- Job: hold down the removable control panel of a small guided vehicle, and support it near the stop button.
- Datum: midway between the panel's two screws, on the panel's underside; x across, y rearward.
- Panel: 2 mm sheet with clearance holes for M4 × 8 screws at x ±106, y 0. It is flat only as far back as y 11, where it creases upward.
- Side walls: steel, inner faces at x ±197.
- A lamp's nut under the panel reaches back to y −26.
- Load: a 250 N hand push, taken at mid-span.
- The panel comes off for service, so the screws are used repeatedly.
- Indoors, 5 to 40 °C.
- 200 a year.

The panel needs two lasting threads and a support that reaches from wall to wall. A piece of S235 flat bar does both with two saw cuts. It is 393.8 mm long, which leaves 0.1 mm at each end for welding to the walls.

I lay a 20 × 10 mm section flat. Centred on the screws it ends at y 10, just before the crease, so the panel lies on it fully. With 250 N in the middle of a 394 mm span the moment is 24.6 N m; over 333 mm³ that is 74 MPa, without counting on the welded ends.

The M4 threads go right through at x ±106. The screws pass 2 mm of panel and still have 6 mm of thread. The bar is powder coated with the body, with its threads masked.

The part in CadQuery (millimetres):

```python
"""Panel bar. Flat bar between the cheeks that takes the nose panel's screws"""

import cadquery as cq

WIDTH = 400
SKIN = 3
WELD_GAP = 0.1
HALF = WIDTH / 2
INNER = HALF - SKIN
SPAN = INNER - WELD_GAP  # half the width of what is welded between the walls' free ends
NOSE_SCREW_X = 106
PANEL_BAR = (20, 10)


def pair(gap):
    return [(gap / 2, 0), (-gap / 2, 0)]


bar = (
    cq.Workplane("XY")
    .rect(2 * SPAN, PANEL_BAR[0])
    .extrude(-PANEL_BAR[1])
    .faces(">Z")
    .workplane(origin=(0, 0, 0))
    .pushPoints(pair(2 * NOSE_SCREW_X))
    .hole(4)
)

result = bar
```
